Background: a small lever magnifies the capsule's movement in a wall barometer. It rocks on this piece, and the maker slides the piece to set how far the pointer travels.

Requirements, with heights from the frame's flat band and distances from the rocking line toward the lever's pivot:

- The lever's flat underside, 2.6 mm wide, rests at 5.3 mm. It rocks by up to 3.8 degrees and presses with under 0.6 N.
- The pivot is 4 mm away, so the rocking line must stay sharply defined.
- From 1.6 mm outward, a keel of the lever hangs down to 4.0 mm.
- Two guide walls, 4.1 mm apart and 0.8 mm high, let the piece slide 0.6 mm each way.
- A 1.4 mm tapping screw comes through the band from behind at 3 mm, reaches up to 3.3 mm with its 1.1 mm point and clamps the piece.
- Volume: 50,000 a year.

The gain depends on the 4 mm between post and pivot, so the top of the post is a small round, 0.5 mm in radius. Rocking by 3.8 degrees rolls the contact by only 0.5 x 0.066 = 0.03 mm, under 1% of that arm.

The post is 2 mm wide and thickens from 1.0 mm at the top to 1.1 mm where it leaves the block, which also gives the die its draft on these two faces. It stands at one end of a block 5.6 mm long, 4 mm wide and 2.8 mm high. The width leaves 0.1 mm between the guide walls, so the block slides without twisting much. The height stays 1.2 mm below the lever's keel at rest, and 0.9 mm when the keel rocks down by 4 x 0.066 = 0.26 mm; the screw's tip then still clears it by 0.5 mm. In the pilot hole, 1.25 mm wide at the band and 1.2 mm at the top, the screw has 3.3 - 1.1 = 2.2 mm of full thread, or 1.6 diameters, which is ample as the lever only presses the block down.

Die-cast zinc makes block, post and pilot hole in one shot, and tumbling takes off the flash. The post's other two faces and the pilot hole would drag in the die if they stood parallel to its pull, so they have half a degree of draft: the post grows from 2.0 mm wide at the top to 2.04 mm where it leaves the block, and the hole from 1.2 mm at the top to 1.25 mm at the band, where its pin enters.

The part in OpenSCAD (millimetres):

```openscad
// Fulcrum.

$fn = 96;

DRAFT = 1;
PLAY = 0.1;
THIN = 1.2;
BAND_Z = 2.5;
FULCRUM_L = 5.6;
FULCRUM_W = 4;
FULCRUM_H = 2.8;
FULCRUM_SCREW_X = 3;
POST_R = 0.5;
SMALL_PILOT = 1.2;  // at the block's top
PILOT_MOUTH = 1.25; // at the band: half a degree of draft
POST_W = 2.09;      // at the band; half a degree of draft leaves 2.0 at the top
ROCK_Z = 7.8;       // the lever's underside; this and BAND_Z are heights from the wall

top = ROCK_Z - POST_R - BAND_Z;
eps = 0.01;

// A block on z = 0, centred in x and y, whose four sides lean in by draft degrees.
module drafted_block(l, w, h, draft) {
    inset = 2 * h * tan(draft);
    linear_extrude(h, scale = [(l - inset) / l, (w - inset) / w])
        square([l, w], center = true);
}

module post() {
    intersection() {
        rotate([90, 0, 0])
            linear_extrude(2 * THIN, center = true) {
                polygon([[-THIN / 2, 0], [THIN / 2, 0], [POST_R, top], [-POST_R, top]]);
                translate([0, top]) circle(POST_R);
            }
        drafted_block(2 * THIN, POST_W, 2 * top, DRAFT / 2); // the narrow faces
    }
}

module fulcrum() {
    difference() {
        translate([FULCRUM_L / 2 - THIN / 2 - PLAY, 0, 0])
            drafted_block(FULCRUM_L, FULCRUM_W, FULCRUM_H, DRAFT);
        translate([FULCRUM_SCREW_X, 0, -eps])
            cylinder(h = FULCRUM_H + 2 * eps, r1 = PILOT_MOUTH / 2, r2 = SMALL_PILOT / 2);
    }
    post();
}

fulcrum();
```
